Servo motor shaft, up to 5000 rpm, 3.82 N m peak. Datum: mounting face, z = 0, forward positive.

- Output end: 14 h6, tip at z = 30, keyway 5 wide and 3 deep, M5 centre thread. 245 N radial at z = 25; 68 N axial either way.
- Front bearing: 17 x 12 mm, z = 0 to -12, fixed to the shaft both ways. A cover plate with an 18.6 mm bore surrounds the shaft up to z = 2.6.
- Rotor pack: sheets with an 18 mm bore, z = -14.5 to -39.5, pressed on from the rear. Each sheet has a tab 2.9 wide and 1.5 high. At each end lies a balance ring, 1.5 thick, with an 18.15 mm bore and no tab, so the whole fills z = -13 to -41.
- Rear bearing: 12 x 8 mm, z = -42.5 to -50.5, inner ring 17.1 mm outside.
- Encoder hub: 8 mm bore, 4 deep, its floor against the shaft's end at z = -60.5, held by a central M3 screw.

The encoder end must run true to the bearings. 20,000 a year.

Everything that turns is centred by this part, so all its seats are ground in one holding after turning. Grinding between centres needs a 60° cone in each end, so both threaded holes open in one, 6.4 mm across at the tip and 5 mm at the encoder end. A 90° countersink would meet the centre only in a line at the thread's mouth, and a plain 0.3 mm chamfer at the M3 hole would be too narrow as well; the cone there is 1 mm wide all round. It leaves a flat ring, also 1 mm wide, for the encoder hub's floor. C45, quenched and tempered, is ample: at the weakest loaded section, a 13.6 mm relief at the root of the output end, 245 N x 22 mm gives 22 MPa.

Diameters step down both ways from a 21 mm collar only 1 mm thick, between front bearing and rotor. A circlip groove at z = 0 holds the bearing from the other side. The rotor seat is 18.025 mm, a light press, with a 3 mm keyway for the tabs, open to the rear.

The rear bearing's shoulder is chamfered to 16.2 mm, so it touches the inner ring only. Four grinding reliefs, 1 mm wide, let the wheel reach the shoulders. The output keyway is 16 mm long and open at the tip; 1.5 mm of steel remains between it and the M5 thread.

The part in build123d (millimetres):

```python
"""Shaft."""

import math
from build123d import *

PILOT_H = 3
SHAFT_D, SHAFT_OUT = 14, 30
KEY_W = 5
KEY_DEPTH = 3
KEY_L = 16
TIP_THREAD, TIP_THREAD_L, TIP_SINK_D = 5, 8, 6.4
TIP_DRILL_L = 11
# Heights over the motor's rear end; the shaft itself is drawn with z = 0 at the mounting face
FACE_Z = 77  # mounting face
SEAM_Z = 34.5  # front of the rear bearing
DECK_Z = 22.5  # the face that carries the encoder
CENTRE_ANGLE = 60  # of the cones in both ends: the seats are ground between centres
STUB_PLAY = 0.005
BEARING_FIT = 0.005
ROTOR_FIT = 0.025
TAP_DRILL = {2.5: 2.05, 3: 2.5, 4: 3.3, 5: 4.2}
REGISTER_L = 3
FRONT_BORE = 17
FRONT_W = 12
REAR_BORE = 12
REAR_W = 8
CLIP_GROOVE_D = 16.2
CLIP_GROOVE_W = 1.1
SHEET = 0.5
SHEETS = 50
STACK = SHEET * SHEETS
STACK_Z = SEAM_Z + REGISTER_L
ROTOR_SEAT = 18
TAB_W, TAB_H, TAB_PLAY = 3, 1.5, 0.1  # each sheet's tab lies in a keyway of the shaft
COLLAR_D, STUB_D, STUB_TAP_L, STUB_DRILL_L, STUB_SINK_D = 21, 8, 7, 9, 5
RELIEF_W, RELIEF_DEPTH = 1, 0.2  # where the grinding wheel runs out at the shoulders
BALANCE_T = 1.5
HUB_AT = 2
HUB_BORE_L = 4
HUB_SCREW = 3
STUB_Z = DECK_Z - HUB_AT - HUB_BORE_L


def half_section(points, rounds=(), radius=1):
    """A closed (radius, z) outline to revolve; the corners numbered in rounds get the radius."""
    with BuildSketch(Plane.XZ) as section:
        Polygon(*points, align=None)
        if rounds:
            fillet([v for v in section.vertices() if any(math.dist((v.X, v.Y), points[k]) < 1e-4 for k in rounds)], radius)
    return section.sketch


COLLAR_Z, REAR_SHOULDER, STUB_END = STACK_Z + STACK + BALANCE_T - FACE_Z, SEAM_Z - FACE_Z, STUB_Z - FACE_Z
FRONT_SEATS = [(SHAFT_D, SHAFT_OUT, PILOT_H), (FRONT_BORE + BEARING_FIT, PILOT_H, -FRONT_W)]
REAR_SEATS = [(STUB_D - STUB_PLAY, STUB_END, REAR_SHOULDER - REAR_W - 0.5), (REAR_BORE + BEARING_FIT, REAR_SHOULDER - REAR_W - 0.5, REAR_SHOULDER),
              (ROTOR_SEAT + ROTOR_FIT, REAR_SHOULDER, COLLAR_Z)]
GROOVES = [(d - 2 * RELIEF_DEPTH, *sorted((end, end + math.copysign(RELIEF_W, start - end)))) for d, start, end in FRONT_SEATS + REAR_SEATS[:2]]
GROOVES.append((CLIP_GROOVE_D, 0, CLIP_GROOVE_W))
TAB_FLOOR, TAB_WAY_END = ROTOR_SEAT / 2 - TAB_H - TAB_PLAY, COLLAR_Z - 0.2


def stepped(seats, stock=0.0):
    """Outline of the seats from the shaft's end to its collar, each with its lead-in."""
    outline = []
    for d, start, end in seats:
        lead = 0.9 if start == REAR_SHOULDER else 0.5  # this shoulder meets the bearing's inner ring only
        outline += [(d / 2 - lead, start), (d / 2 + stock, start + math.copysign(lead + stock, end - start)), (d / 2 + stock, end)]
    return outline


with BuildPart() as shaft:
    revolve(half_section([(0, SHAFT_OUT), *stepped(FRONT_SEATS), (COLLAR_D / 2, -FRONT_W), (COLLAR_D / 2, COLLAR_Z), *stepped(REAR_SEATS)[::-1], (0, STUB_END)]), Axis.Z)
    for d, z0, z1 in GROOVES:
        revolve(half_section([(d / 2, z0), (COLLAR_D, z0), (COLLAR_D, z1), (d / 2, z1)]), Axis.Z, mode=Mode.SUBTRACT)
    with BuildSketch(Plane.YZ.offset(SHAFT_D / 2 - KEY_DEPTH)):
        with Locations((0, SHAFT_OUT)):
            SlotOverall(2 * KEY_L, KEY_W, rotation=90)
    extrude(amount=KEY_DEPTH, mode=Mode.SUBTRACT)
    with BuildSketch(Plane.YZ.offset(TAB_FLOOR)):
        with Locations((0, REAR_SHOULDER)):
            SlotOverall(2 * (TAB_WAY_END - REAR_SHOULDER), TAB_W, rotation=90)
    extrude(amount=2 * TAB_H, mode=Mode.SUBTRACT)
    with Locations((0, 0, SHAFT_OUT)):
        CounterSinkHole(TIP_THREAD / 2, TIP_SINK_D / 2, TIP_THREAD_L, CENTRE_ANGLE)
        Hole(TAP_DRILL[TIP_THREAD] / 2, TIP_DRILL_L)
    with Locations(Location((0, 0, STUB_END), (180, 0, 0))):
        CounterSinkHole(HUB_SCREW / 2, STUB_SINK_D / 2, STUB_TAP_L, CENTRE_ANGLE)
        Hole(TAP_DRILL[HUB_SCREW] / 2, STUB_DRILL_L)

result = shaft.part
```
